In a camera head's hollow drive, this flange joins the gear's output ring to whatever the drive turns. Heights are from the gear ring's face, positive outward.

- Gear ring: 116 mm across, eight M4 threads on a 108 mm circle.
- Driven part: seats at 8 mm, centred by a 70 mm bore 3.2 deep; six M5 screws on an 84 mm circle, entering 7 mm, and one 5 mm dowel on the same circle, midway between two screws.
- A fixed cover surrounds the flange from −2 to 6, its bore 124.6 mm. Dust must stay out and grease in, without rubbing.
- A tube of 59 mm outside and 56 mm bore comes through the gear. It must be held and centred, and its bore stays open for cables.
- Torque: 66 N m at peak, 240 N m once in a while at an end stop. Weight about 250 N.
- 40 a year.

Four diameters must share one axis here: gear, driven part, cover and tube. A turned piece does that best, so I take 6061 and drill the bolt circles on the mill.

A rim 2 mm deep fits round the gear ring, and a 70 mm pilot stands 3 mm proud on the other face. The tube enters a 59 mm seat 8 mm deep, stops on a 1.5 mm ledge and is glued.

At 240 N m each M5 screw takes 240 / (6 × 0.042) = 950 N. Even without friction or the dowel that is about 67 N/mm² of shear. The M4 heads sink 4.2 mm into the 8 mm plate, below the mating face, and leave 3.8 mm to clamp.

Against the cover I leave 0.3 mm all round at 124 mm diameter, with two grooves, 1.5 wide and 2 deep, filled with grease. No metal touches, so the seal adds hardly any drag.

The part in FreeCAD (millimetres):

```python
"""Output flange. z = 0 on the gear ring's face and runs inward, so heights given as positive outward are negative here."""

import math
import FreeCAD as App
import Part
from FreeCAD import Vector

CLEARANCE = {3: 3.4, 4: 4.5, 5: 5.5, 6: 6.6, 8: 9}
COUNTERBORE = {3: 6.5, 4: 8, 5: 10, 6: 11}
LEAD = 0.5
SPLINE_D = 116
SPLINE_PCD = 108
TUBE_BORE = 56
TUBE_NOSE_D = 59
OUTPUT_D, OUTPUT_T, OUTPUT_PILOT, OUTPUT_PCD = 124, 8, 70, 84
LABYRINTH_D = 120
LABYRINTH = [(-4.8, -3.3), (-1.8, -0.3)]
UP = Vector(0, 0, 1)


def circle_of(diameter, count, start=0):
    angles = [math.radians(start + 360 * k / count) for k in range(count)]
    return [(diameter / 2 * math.cos(a), diameter / 2 * math.sin(a)) for a in angles]


def section(corners):
    """The half section of a turned piece through corners (diameter, z) or (diameter, z, chamfer)."""
    points, out = [Vector(c[0] / 2, 0, c[1]) for c in corners], []
    for k, (point, corner) in enumerate(zip(points, corners)):
        if len(corner) > 2:
            for other in (points[k - 1], points[(k + 1) % len(points)]):
                way = other - point
                out.append(point + way * (corner[2] / way.Length))
        else:
            out.append(point)
    return Part.Face(Part.makePolygon(out + [out[0]]))


def beneath(points, z):
    return [Vector(x, y, z) for x, y in points]


def hole(shape, places, steps):
    """Cuts a hole of steps (diameter, depth) at each place."""
    for place in places:
        for d, depth in steps:
            shape = shape.cut(Part.makeCylinder(d / 2, depth, place, UP))
    return shape


def drilled(shape, places, d, depth):
    return hole(shape, places, [(d, depth)])


def counterbored(shape, places, m, sunk, depth):
    return hole(shape, places, [(COUNTERBORE[m], sunk), (CLEARANCE[m], depth)])


def output_bolts():
    return circle_of(OUTPUT_PCD, 6, 30)


def output_dowel():
    return circle_of(OUTPUT_PCD, 1, 60)


grooves = [corner for start, end in LABYRINTH for corner in ((OUTPUT_D, start), (LABYRINTH_D, start), (LABYRINTH_D, end), (OUTPUT_D, end))]
profile = section([(TUBE_BORE, -OUTPUT_T - 3, LEAD), (OUTPUT_PILOT - 0.04, -OUTPUT_T - 3, LEAD), (OUTPUT_PILOT - 0.04, -OUTPUT_T), (OUTPUT_D, -OUTPUT_T, 1),
                   *grooves, (OUTPUT_D, 2, LEAD), (SPLINE_D, 2, LEAD), (SPLINE_D, 0),
                   (TUBE_NOSE_D, 0, LEAD), (TUBE_NOSE_D, -OUTPUT_T), (TUBE_BORE, -OUTPUT_T)])
flange = profile.revolve(Vector(0, 0, 0), UP, 360)
flange = counterbored(flange, beneath(circle_of(SPLINE_PCD, 8), -OUTPUT_T), 4, 4.2, OUTPUT_T)
flange = drilled(flange, beneath(output_bolts() + output_dowel(), -OUTPUT_T), 5, OUTPUT_T)

result = flange
Part.show(result)
```
